- First gear of a toy robot's drive, on the motor's shaft. It must never slip or come off; the gearbox isn't opened again.
- Shaft: plain, 2 mm across. Datum: its free end.
- Mating gear: 25 teeth, module 0.5, 20°, profile shift −0.3, centre distance 9.25 mm. Its teeth lie from 2.1 to 0.6 mm below the shaft's end, with end float of 0.1 mm down and 0.2 up.
- The housing's face is 3.9 mm below the shaft's end. Another gear passes 2.5 mm above it.
- 7,000 rpm; 7 mN m at the current limit, 18 mN m if that fails. Greased.
- 40,000 a year.

The centre distance and the mate settle 12 teeth. So few would be undercut at 20°, which a shift of about +0.3 prevents; it also balances the mate's −0.3.

The load is small: 7 mN m at a 3 mm pitch radius is 2.3 N on the teeth. What counts is wear at 7,000 rpm and the grip on a thin shaft, so it is steel, 42CrMo4. Metal injection moulding forms the teeth without cutting, which pays at 40,000 a year, and the bore is then reamed.

The bore is 1.98 mm, a 0.02 mm press fit that needs no key or glue. A 0.3 mm chamfer at one end starts it on the shaft. That is a tight fit for so small a gear, so pressing force and cracks are to be tested.

The face is 2.5 mm. Pressed on flush with the shaft's end, it overlaps the mating teeth by 0.4 mm below and 0.6 above, more than the end float, and clears the housing by 1.4 mm.

CAD program (OpenSCAD, mm):

```openscad
// Pinion. z = 0 is its chamfered end, toward the motor; the shaft's free end is at z = 2.5.

$fn = 96;
eps = 0.01;

MODULE = 0.5;
PRESSURE_ANGLE = 20;
BACKLASH = 0.05;
PINION_TEETH = 12;
SHIFT = 0.3;
BORE_CHAMFER = 0.3;
MOTOR_SHAFT_D = 2;
PINION_BORE = MOTOR_SHAFT_D - 0.02;
PINION_FACE = 2.5;

function polar(r, angle, centre = [0, 0]) = centre + r * [cos(angle), sin(angle)];

function involute(a) = tan(a) * 180 / PI - a;

// Involute teeth, with a gap on +x for the wheel and a tooth there for the pinion.
module gear_outline(count, shift) {
    pitch_r = MODULE * count / 2;
    base_r = pitch_r * cos(PRESSURE_ANGLE);
    tip_r = pitch_r + MODULE * (1 + shift);
    root_r = pitch_r - MODULE * (1.25 - shift);
    half = (90 + (2 * shift * tan(PRESSURE_ANGLE) - BACKLASH / MODULE) * 180 / PI) / count
        + involute(PRESSURE_ANGLE);
    flank = [
        for (f = [0.01, 0.05, 0.1, 0.2, 0.32, 0.45, 0.55, 0.7, 0.85, 1])
            let (r = base_r + (tip_r - base_r) * f)
            [r, half - involute(acos(base_r / r))]
    ];
    last = len(flank) - 1;

    // Round root between two teeth, through the feet of their flanks
    foot = polar(flank[0][0], 180 / count - flank[0][1]);
    depth = foot[0] - root_r;
    gap_r = (foot[1] * foot[1] + depth * depth) / (2 * depth);
    sweep = atan2(foot[1], gap_r - depth);
    steps = $fn / 4;

    polygon([
        for (k = [0 : count - 1])
            let (
                middle = (k + count % 2 / 2) * 360 / count,
                gap = middle + 180 / count,
                centre = polar(root_r + gap_r, gap)
            )
            each concat(
                [for (i = [0 : last]) polar(flank[i][0], middle - flank[i][1])],
                [for (i = [last : -1 : 0]) polar(flank[i][0], middle + flank[i][1])],
                [for (i = [1 : steps - 1])
                    polar(gap_r, gap + 180 + sweep * (1 - 2 * i / steps), centre)]
            )
    ]);
}

module gear_bore(bore, length, lead) {
    translate([0, 0, -eps])
        cylinder(d = bore, h = length + 2 * eps);
    if (lead > 0)
        translate([0, 0, -eps])
            cylinder(r1 = bore / 2 + lead + eps, r2 = bore / 2 - eps, h = lead + 2 * eps);
}

difference() {
    linear_extrude(PINION_FACE)
        gear_outline(PINION_TEETH, SHIFT);
    gear_bore(PINION_BORE, PINION_FACE, BORE_CHAMFER);
}
```
